- A hood for a robot's right hip. It hides the step from the roll joint's barrel to the pelvis, and two screws in the barrel that service must reach.
- Datum: the roll axis, which runs forward; positions are forward, up and inboard.
- Barrel: 95 mm diameter, from 29 behind to 39 ahead.
- Neck inboard of the barrel: flat top 48 up over the roll axis, falling to 46.5 at its inboard end, from 26 behind to 37 ahead, reaching 53.2 inboard.
- Pelvis: a drum of 46 mm radius about a cross axis 5.3 ahead and 30 up. Its end face lies 54 inboard, and the hood turns against it.
- The leg's link, about 92 mm wide, swings round the roll axis from -30 to 170 degrees, 50.9 mm from it at the nearest over the barrel. In front of the barrel it passes 39.8 ahead.
- Knocks only; indoors; 4,000 a year.

The barrel and the drum cross at a right angle, so the cover between them is a free surface, and moulding gives that at no extra work. I use PC-ABS with a wall of about 2 mm.

Over the barrel the hood keeps to a radius of 50.4 mm, 0.5 mm inside the swinging link. Toward the pelvis it rises to 66 mm above the roll axis and its rear corner grows rounder, so that it runs into the drum. It ends 0.9 mm short of the drum's face at the lower edge, because the two turn against each other, and 1.9 mm short at the top, since the end leans for the mould.

The lower edge lies level with the pelvis's cross axis. From there up the hood leaves the mould in one direction, and it is open toward the pelvis. Three ribs, 1.6 mm thick, reach down to the neck's flat top and are bonded there with a peelable adhesive, which frees the screws for service.

The model, in CadQuery:

```python
"""Hip hood right. Its origin lies 30 above the roll axis, with X inboard, Y backward and Z up.
It is drawn as the left one, with Y forward, and mirrored at the end."""

import math
import cadquery as cq

ROLL_OUT, ROLL_DOWN, HIP_TILT = 52, 30.5, 10
DRAFT = math.tan(math.radians(1.6))  # upright walls lean by it


def rounded_outline(plane, corners, inset=0):
    """A closed outline through corners (x, y, radius), anticlockwise, moved inward by inset."""
    points = [cq.Vector(x, y) for x, y, _ in corners]
    outline = plane
    for i, here in enumerate(points):
        a = (points[i - 1] - here).normalized()
        b = (points[(i + 1) % len(points)] - here).normalized()
        half, middle = a.getAngle(b) / 2, (a + b).normalized()
        r = max(corners[i][2] - inset, 0.3)
        here = here + middle * (inset / math.sin(half))
        start = here + a * (r / math.tan(half))
        top = here + middle * (r / math.sin(half) - r)
        end = here + b * (r / math.tan(half))
        outline = outline.lineTo(start.x, start.y) if i else outline.moveTo(start.x, start.y)
        outline = outline.threePointArc((top.x, top.y), (end.x, end.y))
    return outline.close().val()


def oblong(x0, x1, y0, y1, r=1):
    return [(x0, y0, r), (x1, y0, r), (x1, y1, r), (x0, y1, r)]


INSET, SIDE_GAP = 2, 0.8
GLUE_GAP = 0.05
COVER_WALL = 2.2
PILOT = INSET - SIDE_GAP  # the barrel's neck ends so far beyond ROLL_OUT
HIP_TOP = 48
HIP_FACE = 41
HOOD_R = 50.4  # a moulded hood lies over the barrel and the neck
HIP_AXIS_Y = ROLL_DOWN * math.cos(math.radians(HIP_TILT))  # height of the hood's base above the roll axis
HOOD_FRONT, HOOD_WALL = HIP_FACE - INSET + 0.2, 2
HOOD_SWEEP = [(9, 50.9, -29, 4.5), (18, 51.9, -30.5, 9), (27, 53.4, -32.5, 15), (36, 55.8, -35, 21), (45, 60.4, -37.8, 27), (ROLL_OUT + PILOT, 67, -40.5, 33)]


def section(top, rear, r):
    return [
        (rear - 15 * DRAFT, 15, 3),
        (HOOD_FRONT + 15 * DRAFT, 15, 3),
        (HOOD_FRONT - (top - 30) * DRAFT, top, 2 + r / 3),
        (rear + (top - 30) * DRAFT, top, r),
    ]


def sweep(rows, wall):
    """A smooth loft through upright sections, each (x, top, rear, radius)."""
    wires = [
        rounded_outline(cq.Workplane("YZ", origin=(x + wall * x / 100, 0, -HIP_AXIS_Y)), section(*sizes), wall)
        for x, *sizes in rows
    ]
    return cq.Workplane(obj=cq.Solid.makeLoft(wires))


def web(start, length, thick, low, high=70):
    """A rib along X from a point of the plan, from the height low to the roof."""
    corners = oblong(0, length, -thick / 2, thick / 2, 0.6)
    wires = [
        rounded_outline(cq.Workplane("XY", origin=(*start, z)), corners, -(z - low) * DRAFT)
        for z in (low, high)
    ]
    return cq.Workplane(obj=cq.Solid.makeLoft(wires, True))


# The hood's body, cut flat at its base and at its inboard end
over_barrel = [(-HOOD_R * math.sin(a), HOOD_R * math.cos(a), -28.5, 3) for a in map(math.radians, range(60, -1, -10))]
end = ROLL_OUT + PILOT - 0.1
bounds = (
    cq.Workplane("XZ")
    .polyline([(-60, 0), (end, 0), (end - 60 * DRAFT, 60), (-60, 60)])
    .close()
    .extrude(60, both=True)
)
outer = sweep(over_barrel + HOOD_SWEEP, 0).intersect(bounds, clean=False)

# It is open toward the pelvis, and three ribs under it are bonded to the barrel's neck
room = sweep([(2, HOOD_R + 0.1, -28.6, 3), *HOOD_SWEEP], HOOD_WALL)
seat = HIP_TOP + GLUE_GAP - HIP_AXIS_Y
above_seat = (
    cq.Workplane("XZ")
    .polyline([(0, seat), (60, seat - 60 * DRAFT), (60, 80), (0, 80)])
    .close()
    .extrude(60, both=True)
)
for y in (-8, 5, 18):
    rib = web((14, y), 26, 1.6, seat - 2).intersect(above_seat, clean=False)
    room = room.cut(rib, clean=False)

# The barrel's room
barrel = cq.Workplane("XZ", origin=(0, 0, -HIP_AXIS_Y)).circle(HOOD_R - COVER_WALL).extrude(50, both=True)

result = outer.cut(room, clean=False).cut(barrel, clean=False).mirror("XZ")
```
